An energy chain follows a gantry along its bed, and its moving end needs an arm to hang from. The arm is fixed to the gantry's upright end face. That face is a 2 mm steel cover on a 15 mm aluminium plate, and the plate has two M6 threads at 1,075 mm above the floor, 25 mm either side of its middle line. The chain's end link is 150 mm wide, and its centre runs 188 mm out from the face. Its top is at 1,020 mm. Two M5 screws come up through the link, 136 mm apart across the chain and 15 mm behind the middle line; there is no room to hold nuts above. I estimate 600 N of pull along the bed when the gantry brakes, and 200 N downwards from the chain's loop. Dusty hall, constant reversals. We build 40 machines a year with one arm each.

A single bent plate reaches from the face to the chain without a weld in a part that sees constant reversals. I use 8 mm S235, laser-cut, bent once to a 12 mm inside radius, then drilled, tapped and powder coated.

The arm's underside is at 1,020 mm, where the link bears on it. It reaches 275 mm out, 12 mm past the chain's edge. The M5 holes are tapped into the plate, so no nuts are needed. The upright leg ends at 1,090 mm and has two 6.6 mm holes.

The plate is 90 mm wide. Downwards, 200 N x 188 mm over 960 mm³ gives 39 MPa at the root. The pull along the bed twists the arm with 600 x 0.188 = 113 N m. Tilting about the leg's far edge, 70 mm from the working screw, that is 1.6 kN on one M6. The downward load tilts the leg about the foot of its flat, 35 mm below the screws: 37.6 N m over 35 mm is 1.07 kN, or 0.5 kN more on each. Together that is 2.1 kN on one M6, well under its preload.

The part in build123d (millimetres):

```python
"""Chain bracket."""

from collections import namedtuple
from build123d import *

DOWN = (0, 0, -1)
RIGHT = (1, 0, 0)
BOTH = (-1, 1)
SHEET = 2  # the cover on the gantry's end, which the arm is screwed against
CLEAR = {3: 3.4, 4: 4.5, 5: 5.5, 6: 6.6, 8: 9, 10: 11, 12: 13.5, 16: 17.5}
Chain = namedtuple("Chain", "width height radius moving fixed side link screw")
Y_CHAIN, Y_CHAIN_AT = Chain(150, 50, 440, 975, 7815, 14, 100, 5), (-2390, -675, 555)
CHAIN_END = 15
SADDLE_X = 2070
END_HOOD_Y = 270
CHAIN_BRACKET, CHAIN_BRACKET_SCREWS = (275, 90, 8), (50, 1075)
BEAM_L = 4370
END_PLATE_T = 15


def grid(dx, dy, nx=2, ny=2, at=(0, 0)):
    return [(at[0] + (i - (nx - 1) / 2) * dx, at[1] + (j - (ny - 1) / 2) * dy) for i in range(nx) for j in range(ny)]


def at_x(x, points):
    return [(x, y, z) for y, z in points]


def facing(way, points):
    return [Plane(origin=p, z_dir=way).location for p in points]


def holes(d, depth, way, points, counterbore=None):
    """Holes into the face that looks along way."""
    with Locations(*facing(way, points)):
        for across, deep in [(d, depth), counterbore] if counterbore else [(d, depth)]:
            Cylinder(across / 2, deep, align=(Align.CENTER, Align.CENTER, Align.MAX), mode=Mode.SUBTRACT)


def folded(points, plane, t=SHEET, radius=None):
    """The section of a folded sheet: one face runs through the points, and the metal lies to its left."""
    corners, radius = [Vector(p) for p in points], radius or t
    ways = [(b - a).normalized() for a, b in zip(corners, corners[1:])]
    lefts = [Vector(-w.Y, w.X) for w in (ways[0], *ways, ways[-1])]
    others = [p + (m + n) * (t / (1 + m.dot(n))) for p, m, n in zip(corners, lefts, lefts[1:])]
    with BuildSketch(plane) as sketch:
        Polygon(*corners, *others[::-1], align=None)
        for near, far, a, b in zip(corners[1:], others[1:], ways, ways[1:]):
            outside, inside = (near, far) if a.cross(b).Z > 0 else (far, near)
            fillet(sketch.vertices().sort_by_distance(inside)[0], radius)
            fillet(sketch.vertices().sort_by_distance(outside)[0], radius + t)
    return sketch.sketch


Y_CHAIN_HOLES = [s * (Y_CHAIN.width - Y_CHAIN.side) / 2 for s in BOTH]
Y_MOVING_END = Y_CHAIN_AT[1] + Y_CHAIN.moving
END_HOOD_X = BEAM_L / 2 + END_PLATE_T + SHEET - SADDLE_X
CHAIN_BRACKET_HOLES = grid(CHAIN_BRACKET_SCREWS[0], 0, 2, 1, (0, CHAIN_BRACKET_SCREWS[1]))

(reach, length, t), low = CHAIN_BRACKET, Y_CHAIN_AT[2] + Y_CHAIN.radius + Y_CHAIN.height / 2
with BuildPart() as bracket:
    extrude(folded([(-reach, low), (0, low), (0, CHAIN_BRACKET_SCREWS[1] + 15)], Plane.XZ, t, 1.5 * t), length / 2, both=True)
    holes(CLEAR[6], t, RIGHT, at_x(0, CHAIN_BRACKET_HOLES))
    holes(5, t, DOWN, [(Y_CHAIN_AT[0] + SADDLE_X + END_HOOD_X + x, Y_MOVING_END - CHAIN_END - END_HOOD_Y, low) for x in Y_CHAIN_HOLES])

result = bracket.part
```
